To set how an underwater vehicle floats, the crew add or remove small weights under its keel. Each weight goes onto an M10 stud that stands 87 mm out in a round well of 94 mm diameter, and a lock nut 11.4 mm high holds the stack. One weight must change the load by no more than 0.3 kg in sea water, and a full stud must hold at least 2.5 kg in water. The stud screws into an aluminium frame, the weights stay wet for months, and they are changed by hand from below. Each vehicle starts with five, so fifteen are needed a year.

The well and the stud set the shape: a flat ring that can be stacked. Steel gives enough weight in the space, and at 6 mm it is quickly laser-cut from plate.

A diameter of 90 mm leaves 2 mm all round in the well, and an 11 mm hole slips over the M10 stud. The volume is π/4 × (90² − 11²) × 6 = 37,600 mm³. That is 0.295 kg in air and 0.26 kg in sea water, inside the 0.3 kg step.

Twelve discs stack to 72 mm. With the nut that makes 83 mm of the stud's 87, and 3.1 kg in water. An 8 mm disc would weigh 0.34 kg in water, too coarse a step.

The discs are hot-dip galvanised. Bare steel would rust, and would attack the aluminium frame through the stud; zinc protects both.

CAD program (OpenSCAD, mm):

```openscad
// Trim disc.

$fn = 192;

clear_10 = 11;  // ISO 273
disc_d = 90;
disc_t = 6;

bore = clear_10;
outside = disc_d;
width = disc_t;
eps = 0.01;

difference() {
    cylinder(d = outside, h = width);
    translate([0, 0, -eps])
        cylinder(d = bore, h = width + 2 * eps);
}
```
